Needed: the front right arm of a three-armed cockpit frame, 300 a year. All distances run outward from the platform's centre along the arm's own centreline.

The inner end meets the flat side of a through beam, 60 mm wide and 30 mm high. That side stands 30 mm from the through beam's centreline, which the arm approaches at 60°. Tops and undersides are level. At 297.9 mm a cockpit rail crosses on top, held by one vertical M8 bolt on the centreline. At 382.7 mm the arm's centreline meets that of a 60 × 30 mm strut, which rises with an outward lean of 19° from vertical.

At 498 mm out, two push rods lift the strut with up to 1.3 kN together. The frame works indoors and reverses its motion constantly.

The root is the critical place. It lies 34.6 mm from the centre, so the moment there is 1,300 N × 463 mm = 602 N m. A 60 × 30 × 2 mm tube lying flat has a section modulus of 3,436 mm³ and sees 175 MPa, with no help counted from the cockpit rail. S235 carries that with a factor of 1.3; the weld's fatigue life is to be tested.

The inner end is mitred 30° in plan to lie flat on the through beam. The slant also lengthens the joint from 60 to 69 mm, which gives the weld more length where the moment is highest.

At the outer end a 35.5° cut halves the turn into the strut, so the two outlines match. One 8.5 mm hole, 263.3 mm from the inner end, passes through both walls for the rail's bolt. The tube is 348 mm long on its centreline, sawn and drilled in a jig.

CAD program (FreeCAD, mm):

```python
"""Right beam. X runs outward along its centreline from the inner end, 34.6 mm from the platform's centre; Z is up from mid-height."""

import math
import FreeCAD as App
import Part
from FreeCAD import Vector


def sin(angle):
    return math.sin(math.radians(angle))


def tan(angle):
    return math.tan(math.radians(angle))


WALL, TUBE_R = 2, 3
BEAM_W, BEAM_H = 60, 30
HOLE_M8 = 8.5
Y_Z = 478
HEAD_R = 455
HEAD_KNEE = 688
STRUT_LEAN = 19
ELBOW_R = HEAD_R - (HEAD_KNEE - Y_Z) * tan(STRUT_LEAN)
Y_BRANCH = BEAM_W / 2 / sin(60)
SIDE_Y = 258
ELBOW_CUT = (90 - STRUT_LEAN) / 2

length = ELBOW_R - Y_BRANCH
mitre = 30
over = max(BEAM_W, BEAM_H)


def rounded_bar(w, h, r):
    bar = Part.makeBox(length + 2 * over, w, h, Vector(-over, -w / 2, -h / 2))
    return bar.makeFillet(r, [e for e in bar.Edges if e.BoundBox.XLength > length])


def prism(points, direction):
    return Part.Face(Part.makePolygon(points + points[:1])).extrude(direction)


tube = rounded_bar(BEAM_W, BEAM_H, TUBE_R).cut(
    rounded_bar(BEAM_W - 2 * WALL, BEAM_H - 2 * WALL, TUBE_R - WALL))

# Inner end, mitred in plan
inner_waste = prism([
    Vector(-2 * over, -over, -over),
    Vector(-over * tan(mitre), -over, -over),
    Vector(over * tan(mitre), over, -over),
    Vector(-2 * over, over, -over),
], Vector(0, 0, 2 * over))

# Outer end, cut for the elbow
outer_waste = prism([
    Vector(length + over * tan(ELBOW_CUT), -over, -over),
    Vector(length + 2 * over, -over, -over),
    Vector(length + 2 * over, -over, over),
    Vector(length - over * tan(ELBOW_CUT), -over, over),
], Vector(0, 2 * over, 0))

# M8 hole through both walls
hole = Part.makeCylinder(HOLE_M8 / 2, BEAM_H + 2,
                         Vector(SIDE_Y / sin(60) - Y_BRANCH, 0, -BEAM_H / 2 - 1))

result = tube.cut(inner_waste).cut(outer_waste).cut(hole)
Part.show(result)
```
